- Sits on a finger's first segment, 18 mm in diameter, and carries the lock for the middle joint. 40 a year.
- Datum: finger axis at the middle-joint end; x toward the hand, y toward the little finger, z up.
- Toothed lever, 3 thick, at y ±1.5, on an M2 × 7 screw at x 0, z 18.6. Its link pulls down with up to 22 N, 13 ahead of the screw and 14 above it.
- Pawl axis at x 12, z 18.6. Journal 5.6 in diameter, y 1.5 to 4.0, with an end catch of radius 3.6, 0.9 thick and 40° wide. It enters turned 38° past its locked position and works 18° the other way. Tooth thrust: 53 N.
- Motor can on that axis, 4.6 × 4.8, y 4.7 to 12.1. Its eccentric weight, 1.9 in radius, reaches through the journal to y 0.5 and turns the pawl. The next finger must not hook its tail.
- Knuckle link, y 1.7 to 4.7, on an M2 × 7 screw at x 21, z 14.1; pull 9 N.
- Strap, 10 × 0.7, from x 7.5.

Bearing, motor seat, strap tunnel and skin surface all meet in one small piece, so it is printed in resin. It stands on its end, which keeps supports out of the bore.

The shell is half a tube, 1.6 thick and 23 long, with rounded edges on the skin. A 3.6 wall beside the lever carries the lock: 7 mm of screw less a 3 mm bar and 0.4 of end play, so the screw ends flush.

The strap has to pass under that wall. The wall therefore stands on two feet over a tunnel 1.8 high: its own foot, blended into the shell with radii of 1.2 and 2.5, and a web from its back to the link's lug. The tunnel's floor is sunk 0.4 into the shell to locate the strap.

The pawl runs in a 5.9 bore. A groove inside catches its bayonet and stops it when released. A 0.6 shoulder parts pawl and motor, and the boss runs to the can's end to guard its tail.

The model, in CadQuery:

```python
"""Medium first cuff."""

import math
import cadquery as cq

PIVOT_SCREW_L = 7
PILOT_D = 1.7
FLOAT = 0.2  # beside each face of a bar
PRINT_PLAY = 0.2
LEAD_IN = 0.3
SHEET = 3
LEVER_IN = SHEET / 2
WALL_T = PIVOT_SCREW_L - SHEET - 2 * FLOAT  # of a wall or lug: the screw ends flush with it
WALL_IN = LEVER_IN + FLOAT
WALL_OUT = WALL_IN + WALL_T
PAWL_REACH, PAWL_HUB_R, PAWL_SWING = 12, 2.8, 18
JOURNAL_END, JOURNAL_PLAY = 4, 0.15
CATCH_R, CATCH_T, CATCH_AT, CATCH_ARC, CATCH_ROOM, PAWL_RAISED = 3.6, 0.9, -140, 40, 4, 38
NOSE_R = 4
CROWN_R = 5
WALL_TAPER = math.degrees(math.asin((CROWN_R - NOSE_R) / PAWL_REACH))
MOTOR_W = 4.6
MOTOR_H = 4.8
MOTOR_CORNER = 1.6
CAN_L = 7.4
WEIGHT_R = 1.9
SHOULDER_T, CAN_PLAY = 0.6, 0.05  # the can is glued in a pocket of its own section, against a shoulder that parts it from the pawl's journal
MOTOR_FACE = JOURNAL_END + FLOAT / 2 + SHOULDER_T
MOTOR_TAIL = MOTOR_FACE + CAN_L
MOTOR_BOSS_R, MOTOR_BOSS_ROUND = 4.5, 1
MOTOR_BOSS_END = {1: 9, 2: MOTOR_TAIL}  # at a knuckle, and at a middle joint, where it guards the motor's tail from the next finger
CUFF_T = 1.6  # each cuff is half a tube, and reaches down to the finger's axis
FIRST_CUFF_L = 23
BRAKE_RISE = 8
ROOT_BLEND_IN, ROOT_BLEND_OUT, ROOT_FROM, TUNNEL_H, WEB_AT = 1.2, 2.5, 20, 1.8, 45
LUG_R, LUG_FLARE, LUG_POST_L, LUG_IN, LUG_RISE = 2.6, 1.5, 5, 2, 3.5  # the eye stands so far in from the cuff's wrist end, and so far over it
FIRST_LUG = (FIRST_CUFF_L - LUG_IN, LUG_RISE)
STRAP_W = 10
FIRST_STRAP_AT = 7.5
STRAP_BED = 0.4  # the strap lies so deep in the shell, which can't slide out from under it
CUFF_R = {"large": (10, 9.5), "medium": (9, 8.5), "small": (7.5, 7)}  # bores of the first and second cuff


def polar(length, angle, start=(0, 0)):
    a = math.radians(angle)
    return (start[0] + length * math.cos(a), start[1] + length * math.sin(a))


def heading(a, b):
    return math.degrees(math.atan2(b[1] - a[1], b[0] - a[0])) % 360


def side_plane(lane, point=(0, 0)):
    """A workplane along the finger; extruding by a negative amount goes toward the little finger."""
    return cq.Workplane("XZ", origin=(point[0], lane, point[1]))


def sector(plane, radius, start, end):
    return (
        plane.moveTo(0, 0)
        .lineTo(*polar(radius, start))
        .threePointArc(polar(radius, (start + end) / 2), polar(radius, end))
        .close()
    )


def pilot_hole():
    """Through a wall or lug, down from its mouth: a pivot screw cuts its thread here."""
    r = PILOT_D / 2
    return (
        cq.Workplane("XZ")
        .polyline([(0, 0), (r + LEAD_IN, 0), (r, -LEAD_IN), (r, -WALL_T), (0, -WALL_T)])
        .close()
        .revolve(360, (0, 0), (0, 1))
    )


def brake_fittings(ratchet, number):
    """What every brake wall carries, the motor's boss, and what is cut out of it: the seats of pawl, motor and pivot."""
    pawl = (ratchet[0] + PAWL_REACH, ratchet[1])
    boss_end, floor = MOTOR_BOSS_END[number], MOTOR_FACE - SHOULDER_T
    can, mouth = can_section(CAN_PLAY), can_section(CAN_PLAY + LEAD_IN)
    way_in, wide = CATCH_AT - PAWL_RAISED, CATCH_ARC / 2 + CATCH_ROOM
    groove_in = JOURNAL_END - CATCH_T - FLOAT
    keyway = sector(side_plane(WALL_IN, pawl), CATCH_R + PRINT_PLAY, way_in - wide, way_in + wide)
    groove = sector(side_plane(groove_in, pawl), CATCH_R + PRINT_PLAY, way_in - wide, CATCH_AT + PAWL_SWING + CATCH_ARC / 2)
    boss = (
        side_plane(floor, pawl)
        .circle(MOTOR_BOSS_R)
        .extrude(floor - boss_end)
        .edges(">Y")
        .fillet(MOTOR_BOSS_ROUND)
    )
    pockets = (
        side_plane(WALL_IN, pawl)
        .circle(PAWL_HUB_R + JOURNAL_PLAY)
        .extrude(WALL_IN - floor)
        .union(side_plane(WALL_IN, pawl).circle(WEIGHT_R + PRINT_PLAY).extrude(WALL_IN - MOTOR_FACE))
        .union(keyway.extrude(WALL_IN - floor))
        .union(groove.extrude(groove_in - floor))
        .union(side_plane(MOTOR_FACE, pawl).placeSketch(can).extrude(MOTOR_FACE - boss_end))
        .union(side_plane(boss_end, pawl).placeSketch(mouth, can.moved(cq.Location((0, 0, LEAD_IN)))).loft())
        .union(pilot_hole().rotate((0, 0, 0), (1, 0, 0), 90).translate((ratchet[0], WALL_IN, ratchet[1])))
    )
    return boss, pockets


def cuff_shell(bore, start, length):
    """Half a tube along X, with rounded lower edges."""
    top = bore + CUFF_T
    return (
        cq.Workplane("YZ", origin=(start, 0, 0))
        .moveTo(bore, 0)
        .lineTo(top, 0)
        .threePointArc((0, top), (-top, 0))
        .lineTo(-bore, 0)
        .threePointArc((0, bore), (bore, 0))
        .close()
        .extrude(length)
        .edges("|X")
        .fillet(CUFF_T / 3)
        .faces("<X or >X")
        .edges()
        .fillet(CUFF_T / 4)  # the ends bear on the skin when a brake holds
    )


def cuff_lug(bore, eye):
    """An eye, so far along the cuff and over it, on a post at the cuff's wrist end."""
    top = bore + CUFF_T
    centre, back = (eye[0], top + eye[1]), eye[0] + LUG_IN - CUFF_T / 4
    front, neck = back - LUG_POST_L, centre[1] - LUG_R
    root = neck - 2 * FLOAT

    def touch(x, side):
        """Where the post's side, from its neck, runs into the eye."""
        start = (x, neck)
        return polar(LUG_R, heading(centre, start) + side * math.degrees(math.acos(LUG_R / math.dist(start, centre))), centre)

    post = (
        side_plane(LEVER_IN)
        .moveTo(front, bore - 1)
        .lineTo(back, bore - 1)
        .lineTo(back, neck)
        .lineTo(*touch(back, 1))
        .threePointArc(polar(LUG_R, 90, centre), touch(front, -1))
        .lineTo(front, neck)
        .close()
        .extrude(WALL_T)
    )
    flare = (  # the root flares into the shell on both sides
        cq.Workplane("YZ", origin=(front, 0, 0))
        .polyline([
            (LEVER_IN, root),
            (LEVER_IN - WALL_T, root),
            polar(top - 0.3, 90 + math.degrees((WALL_T - LEVER_IN + LUG_FLARE) / top)),
            (0, 0),
            polar(top - 0.3, 90 - math.degrees((LEVER_IN + LUG_FLARE) / top)),
        ])
        .close()
        .extrude(LUG_POST_L)
    )
    return (
        post.union(flare)
        .cut(cq.Workplane("YZ", origin=(front, 0, 0)).circle(bore + CUFF_T / 2).extrude(LUG_POST_L))
        .cut(pilot_hole().rotate((0, 0, 0), (1, 0, 0), -90).translate((centre[0], LEVER_IN, centre[1])))
    )


def can_section(grow=0):
    return cq.Sketch().rect(MOTOR_W + 2 * grow, MOTOR_H + 2 * grow).vertices().fillet(MOTOR_CORNER + grow)


size = "medium"

bore = CUFF_R[size][0]
top = bore + CUFF_T
ratchet, eye = (0, top + BRAKE_RISE), (FIRST_LUG[0], top + FIRST_LUG[1])
pawl = (ratchet[0] + PAWL_REACH, ratchet[1])
boss, pockets = brake_fittings(ratchet, 2)
shell, lug = cuff_shell(bore, 0, FIRST_CUFF_L), cuff_lug(bore, FIRST_LUG)
back, web_front, post = pawl[0] + CROWN_R, pawl[0] + PAWL_HUB_R + LEAD_IN, eye[0] - LUG_R + TUNNEL_H / 2

wall = (
    side_plane(WALL_IN)
    .moveTo(0, bore - 2)
    .lineTo(back, bore - 2)
    .lineTo(back, pawl[1])
    .threePointArc(polar(CROWN_R, 45, pawl), polar(CROWN_R, 90 + WALL_TAPER, pawl))
    .lineTo(*polar(NOSE_R, 90 + WALL_TAPER, ratchet))
    .threePointArc(polar(NOSE_R, 180, ratchet), (0, ratchet[1] - NOSE_R))
    .close()
    .extrude(-WALL_T)
)

# its foot
root_l = FIRST_STRAP_AT + TUNNEL_H / 2
root_plane = cq.Plane.named("YZ", origin=(CUFF_T / 4, 0, 0))
root = (
    cq.Workplane(root_plane)
    .circle(top)
    .extrude(root_l)
    .union(
        cq.Workplane("YZ", origin=(CUFF_T / 4, WALL_IN, 0))
        .rect(WALL_T, top + TUNNEL_H, centered=False)
        .extrude(root_l)
    )
)
for side, radius in ((WALL_IN, ROOT_BLEND_IN), (WALL_OUT, ROOT_BLEND_OUT)):
    corner = (CUFF_T / 4 + root_l / 2, side, math.sqrt(top**2 - side**2))
    root = root.edges(cq.selectors.NearestToPointSelector(corner)).fillet(radius)
root = root.intersect(
    cq.Workplane(root_plane)
    .polyline([(0, 0), polar(4 * bore, ROOT_FROM), (0, 4 * bore)])
    .close()
    .extrude(root_l)
)

web = (
    side_plane(LEVER_IN)
    .polyline([
        (web_front, top - 1),
        (post, top - 1),
        (post, eye[1] - LUG_R),
        polar(LUG_R, 180 + WEB_AT, eye),
        polar(LUG_R, WEB_AT, eye),
        (back, pawl[1]),
        (web_front, pawl[1]),
    ])
    .close()
    .extrude(WALL_T)
    .cut(side_plane(LEVER_IN, eye).circle(LUG_R - FLOAT).extrude(WALL_T))
)
bridge = (  # which meets the wall in front of the link
    side_plane(LEVER_IN, (web_front, top))
    .rect(back - web_front, BRAKE_RISE, centered=False)
    .extrude(-FLOAT)
)

strap = (  # the strap's bed and tunnel, round at both ends
    cq.Workplane("XZ")
    .pushPoints([(FIRST_STRAP_AT + STRAP_W / 2, STRAP_BED - top - TUNNEL_H / 2)])
    .slot2D(STRAP_W + TUNNEL_H, TUNNEL_H)
    .revolve(360, (0, 0), (1, 0))
)

cuff = (
    wall.union(root)
    .union(web)
    .union(bridge)
    .cut(cq.Workplane("YZ").circle(bore + CUFF_T / 2).extrude(FIRST_CUFF_L))
    .union(shell)
    .union(lug)
    .union(boss)
    .cut(strap)
    .cut(pockets)
)

result = cuff
```
